A firefighting robot carries each track's wheels on a flat frame plate that stands off the hull's side wall. This part holds the plate at one of its three points.

Measured outward from the wall's outer face:
- An M10 bolt comes from inside the hull and reaches 20 mm past this face. The wall is 3 mm steel, backed by an 80 × 64 mm pad.
- The frame plate is 6 mm thick. Its inner face is at 81 mm, and its hole is 14.4 mm in diameter. The plate should hang in place before its screw goes in.
- An M10 screw clamps the plate from outside. It reaches up to 28 mm back from the plate's outer face.
- Worst load: 2 kN upward at 90 mm, if one stud takes a whole side.
- Mud, spray, outdoor use.
- 360 a year.

This is a short cantilever on one bolt, so the foot matters most. The moment at the wall is 2,000 × 0.09 = 180 N m. A 56 mm foot gives a 28 mm lever from edge to bolt, which makes 6.4 kN of bolt pull. A bare 30 mm shank would make 12.

I turn it from 6061-T6 bar. The shank is 30 mm, with a 4 mm radius into the 7 mm foot. Where that radius ends, the stress is 2,000 × 79 / 2,620 = 60 MPa, round the tapped hole, against a yield of about 275.

At 81 mm a shoulder meets the plate, and a 14 mm spigot carries it while the screw goes in. The spigot ends 0.5 mm short of the plate's outer face, so the screw clamps the plate and not the stud. The M10 threads are 24 mm deep at the foot and 30 mm at the spigot, and solid metal remains between them.

CAD program (build123d, mm):

```python
"""Frame stud."""

import math
from build123d import *

HULL_Y = 185  # outer face of a side wall
SPINE_Y = 266
SPINE_T = 6
STUD_SPIGOT = 14
PITCH = {3: 0.5, 4: 0.7, 5: 0.8, 6: 1, 8: 1.25, 10: 1.5, 12: 1.75}


def outline(*corners):
    """A face through corners (x, y) or (x, y, size): a positive size rounds the corner, a negative one chamfers it."""
    spots, ends = [Vector(*c[:2]) for c in corners], []
    for k, corner in enumerate(corners):
        here, size = spots[k], corner[2] if len(corner) > 2 else 0
        back, on = (spots[k - 1] - here).normalized(), (spots[(k + 1) % len(spots)] - here).normalized()
        half = math.radians(back.get_angle(on)) / 2
        reach = size / math.tan(half) if size > 0 else -size
        crown = here + (back + on).normalized() * (size / math.sin(half) - size) if size > 0 else None
        ends.append((here + back * reach, crown, here + on * reach))
    edges = []
    for (start, crown, end), following in zip(ends, ends[1:] + ends[:1]):
        if (end - start).length > 1e-6:
            edges.append(Edge.make_three_point_arc(start, crown, end) if crown is not None else Edge.make_line(start, end))
        if (following[0] - end).length > 1e-6:
            edges.append(Edge.make_line(end, following[0]))
    face = Face(Wire(edges))
    return face if face.normal_at().Z > 0 else -face


def half_section(*corners):
    """The half section of a turned piece, through corners (diameter, z) or (diameter, z, size)."""
    return Plane.XZ * outline(*[(c[0] / 2, *c[1:]) for c in corners])


def tapped(d, depth):
    """What a blind tapped hole takes away under z = 0: the thread, the core hole and the drill's point."""
    core, floor = round(d - PITCH[d] + 0.01, 1), depth + 2 * PITCH[d]
    return Solid.revolve(half_section((0, 0), (d, 0), (d, -depth), (core, -depth), (core, -floor), (0, -floor - 0.3 * core)), 360, Axis.Z)


shoulder = SPINE_Y - HULL_Y
end = shoulder + SPINE_T - 0.5
with BuildPart() as stud:
    revolve(half_section((0, 0), (56, 0, -0.5), (56, 7, -1), (30, 7, 4), (30, shoulder, -0.8), (STUD_SPIGOT, shoulder), (STUD_SPIGOT, end, -0.8), (0, end)), Axis.Z)
    add([Rot(180, 0, 0) * tapped(10, 24), Pos(0, 0, end) * tapped(10, 30)], mode=Mode.SUBTRACT)

result = stud.part
```
